- Job: the turning output of a joint drive in a child's walking exoskeleton. It joins the gear to the next link.
- Datum: the face against the link is z = 0, with z into the drive.
- Link: 20 mm pilot bore, 3.5 mm deep or more; eight M4 screws on a 38 mm circle, at ±13° from each quadrant, reaching 8 to 10 mm in; a 4 mm dowel on a 40 mm circle at 45°.
- Lip seal: runs on 55 mm, z 0.7 to 2.7.
- Bearing inner ring: 50 mm bore, 7.88 to 8 mm wide, ending at z = 11. Shims of 0.2 to 0.34 mm are available.
- Stop plate: z 11 to 16, bore 16, located by the same dowel.
- Gear cup: z 16 to 19, bore 16, nine M4 screws on a 24 mm circle, the first at 0°; they pass through the stop plate.
- A 4 mm sensor rod is bonded in on the axis, from z = 6.5 upward.
- Loads: 64 N m torque, 81 N m tilting; 148 N m torque when the whole weight rests on a folded knee at its end stop.
- 400 a year.

Nearly every surface is round and shares one axis, so the flange is turned from 7075 bar and then drilled. 7075 holds M4 threads well over the 8 mm or more that the screws reach.

The link's screws must carry the torque by friction. Eight at 4 kN, with a friction of 0.15 at 19 mm radius, hold 91 N m against 64. Tilting adds about 4 × 81 / (8 × 0.038) = 1.1 kN to the worst screw, well under its preload.

At the knee's end stop friction is not enough. Of the 148 N m it leaves 57 to the dowel at the link. At the stop plate the gear cup's nine screws hold 9 × 4 kN × 0.15 × 12 mm = 65 N m and leave it 83: 4.2 kN at 20 mm radius, or 330 MPa in shear. The pin now listed for the drive, ISO 2338, is unhardened and could yield at that, so a hardened one, ISO 8734, must take its place.

The bearing seat is 8.2 mm long from shoulder to top face. Ring and chosen shim stand just proud of that, so the stop plate nips the ring while it lies solid on the flange.

A 55 mm rim, 2.8 mm thick, forms both the seal's track and the bearing's shoulder. Its chamfer on the bearing's side is only 0.1 mm, so that the track runs to z = 2.7, the seal's inner edge; the 0.4 mm used elsewhere would end it at z = 2.4, 0.3 mm short. A 16 mm hub centres the stop plate and the gear cup, and gives the sensor rod a bore 14 mm long. A 15 mm recess from the link's side and three blind 9 mm holes save weight.

CAD program (FreeCAD, mm):

```python
"""Output flange."""

import math
import FreeCAD as App
import Part
from FreeCAD import Vector

PILOT_PLAY = 0.04
LEAD_IN = 0.4
TRACK_EDGE = 0.1  # the rim's chamfer on the bearing's side: the seal's track runs to z = 2.7
PILOT_D = 20
PILOT_H = 3
HUB_D = 16
ROD_D = 4
ROD_Z = 6.5
RING_BORE = 50
RING_Z = (3, 11)
SEAL_BORE = 55
CLAMP_Z = (11, 16)
FLEX_Z = (16, 19)
SHIM_Z = (RING_Z[0] - 0.2, RING_Z[0])  # chosen from 0.2 to 0.34 for the measured inner ring, which is nipped by 0.01 to 0.03 when the stop plate lies on the flange
OUTPUT_PIN_D = 4


def ring(diameter, angles):
    return [(diameter / 2 * math.cos(math.radians(a)), diameter / 2 * math.sin(math.radians(a))) for a in angles]


OUTPUT_BOLTS = ring(38, [a + b for a in range(0, 360, 90) for b in (-13, 13)])
FLEX_BOLTS = ring(24, range(0, 360, 40))
OUTPUT_PIN = ring(40, [45])


def bore(points, z, d, depth):
    """Cylinders that go down from z at the points (x, y)."""
    return [Part.makeCylinder(d / 2, depth, Vector(x, y, z - depth)) for x, y in points]


def turned(profile):
    """The corners of a turned section (diameter, z, chamfer), with the chamfers cut."""
    points = []
    for before, (d, z, *edge), after in zip(profile[-1:] + profile[:-1], profile, profile[1:] + profile[:1]):
        for other in (before, after) if edge else ():
            way = Vector((other[0] - d) / 2, 0, other[1] - z).normalize() * edge[0]
            points.append((d + 2 * way.x, z + way.z))
        if not edge:
            points.append((d, z))
    return points


def half_section(profile):
    points = [Vector(d / 2, 0, z) for d, z in turned(profile)]
    return Part.Face(Part.makePolygon(points + points[:1]))


C = LEAD_IN
FLANGE_TOP = CLAMP_Z[0]
OUTPUT_FLANGE = [(ROD_D + 0.03, ROD_Z - 1.5), (HUB_D - 1, ROD_Z - 1.5), (HUB_D - 1, -PILOT_H), (PILOT_D - PILOT_PLAY, -PILOT_H, C), (PILOT_D - PILOT_PLAY, 0), (SEAL_BORE, 0, C), (SEAL_BORE, SHIM_Z[0], TRACK_EDGE), (RING_BORE, SHIM_Z[0]),
                 (RING_BORE, FLANGE_TOP, C), (HUB_D - PILOT_PLAY, FLANGE_TOP), (HUB_D - PILOT_PLAY, FLEX_Z[1], C), (ROD_D + 0.03, FLEX_Z[1])]
OUTPUT_FLANGE_BORES = (bore(OUTPUT_BOLTS + FLEX_BOLTS, FLANGE_TOP, 4, FLANGE_TOP)
                       + bore(OUTPUT_PIN, FLANGE_TOP, OUTPUT_PIN_D, FLANGE_TOP)
                       + bore(ring(39, (135, 225, 315)), FLANGE_TOP, 9, 8))

part = half_section(OUTPUT_FLANGE).revolve(Vector(0, 0, 0), Vector(0, 0, 1), 360)
part = part.cut(OUTPUT_FLANGE_BORES)

result = part
Part.show(result)
```
